- Shuts a filament switch into the top of a printer's extruder and leads the strand to its roller.
- Datum: the filament's axis at the extruder's top face; x right, y to the rear, z up, in mm.
- Filament: 1.75 in diameter, fed in by hand from above.
- The switch is 5.8 wide in x, reaches from y = 7.5 to 14, and stands 3.1 above the face. Its terminals point to the rear. Its lever lies in front, 3.2 wide.
- The roller touches the strand at z = -8.5, and its top is then at z = -6.1. With no strand it swings forward, and its top rises to z = -5.3.
- The extruder has a 5.2 hole round the filament for a guide, and an M3 thread at (-12, -4.5).
- Shallow walls stand at x = -17.5 and, only behind y = 11.5, at x = 6.3. In front of that, the room from x = 6.7 on belongs to an arm of the extruder that swings.
- Loads: fingers, and a strand pulled sideways by its spool. Warm surroundings.
- One per machine, 20 a year.

The strand must meet the roller in the same place each time, or the switch reads falsely. A spout 5 mm across therefore reaches 4.6 mm down into the extruder and ends 1.5 mm above the roller, or 0.7 mm when no strand holds the roller back. Its 2.2 mm bore leaves the 1.75 mm strand little room to wander. The same spout centres the cover in its 5.2 mm hole.

The plate is 6 mm thick. A pocket in its underside holds the top of the switch with 0.1 mm a side and leaves 2.8 mm of roof. The pocket is open at the rear for the terminals. A raised collar with a countersunk mouth helps the user find the hole with a new strand.

One M3 screw holds the cover, with its head sunk 2 mm. Only the grip of the tightened screw, 12.8 mm from the spout, keeps it from turning, as the screw's hole leaves 0.2 mm a side, or 0.9 degrees. The walls beside the plate are 0.2 mm away too. If the screw works loose, the cover touches the switch first, with its 0.1 mm at 13 mm from the spout, after 0.4 degrees.

It is printed upright in solid ASA, with supports round the spout.

The model, in CadQuery:

```python
"""Sensor cover. x and y are the brief's; z = 0 lies 18 below the extruder's top face."""

import cadquery as cq

M3 = 3.4
M3_HEAD = 6.2
MINI_L = 12.8
MINI_H = 6.5
MINI_T = 5.8
MINI_OFFSET = 1.5
E_FACE = -12.5
BODY_BACK = 18
BODY_X = (-26, 16.5)
BODY_Z = (-53, 18)
SENSOR_SCREW, SENSOR_TOP = (-12, -4.5), 24
FILAMENT_WAY_D = 2.2
SENSOR_AT = (7.5, 16.2)
SPOUT_D = 5
SPOUT_Z = 13.4
LEVER_W = 3.2


def sensor_pocket():
    """The room for the switch, its lever and its terminals. It runs out at the plate's rear edge; the shoulder that backs the switch is in the extruder."""
    z, length = SENSOR_AT[1] - MINI_OFFSET, MINI_L + 0.2
    switch = cq.Workplane("XY", origin=(0, SENSOR_AT[0] - 0.15, z)).box(
        MINI_T + 0.2, MINI_H + 0.15, length, centered=(True, False, True)
    )
    lever = cq.Workplane("XY", origin=(0, SENSOR_AT[0] - 2.5, z)).box(
        LEVER_W + 1, BODY_BACK - SENSOR_AT[0] + 2.5, length, centered=(True, False, True)
    )
    return switch.union(lever)


x, y = (BODY_X[0] + 8.7, 6.1), (E_FACE + 0.2, 13)

plate = (
    cq.Workplane("XY", origin=(0, 0, BODY_Z[1]))
    .polyline([(x[0] + 1.5, y[0]), (x[1], y[0]), (x[1], y[1]), (x[0] + 7, y[1]), (x[0], y[1] - 7), (x[0], y[0] + 1.5)])
    .close()
    .extrude(SENSOR_TOP - BODY_Z[1])
    .faces(">Z")
    .chamfer(0.8)
)

boss = (
    cq.Workplane("XZ")
    .polyline([(0, SENSOR_TOP - 1), (5.2, SENSOR_TOP - 1), (5.2, SENSOR_TOP), (3.8, SENSOR_TOP + 2.5), (0, SENSOR_TOP + 2.5)])
    .close()
    .revolve(360, (0, 0), (0, 1))
)

# leads the strand to the roller
spout = (
    cq.Workplane("XY", origin=(0, 0, SPOUT_Z))
    .circle(SPOUT_D / 2)
    .extrude(BODY_Z[1] - SPOUT_Z)
    .faces("<Z")
    .chamfer(0.3)
)

cover = plate.union(boss).union(spout).cut(sensor_pocket())

# the filament's way, with a lead-in at its mouth
cover = (
    cover.copyWorkplane(cq.Workplane("XY", origin=(0, 0, SENSOR_TOP + 2.5)))
    .pushPoints([(0, 0)])
    .hole(FILAMENT_WAY_D)
    .faces(">Z")
    .edges(cq.selectors.RadiusNthSelector(0))
    .chamfer(1)
)

cover = (
    cover.copyWorkplane(cq.Workplane("XY", origin=(0, 0, SENSOR_TOP)))
    .pushPoints([SENSOR_SCREW])
    .cboreHole(M3, M3_HEAD, 2)
)

result = cover
```
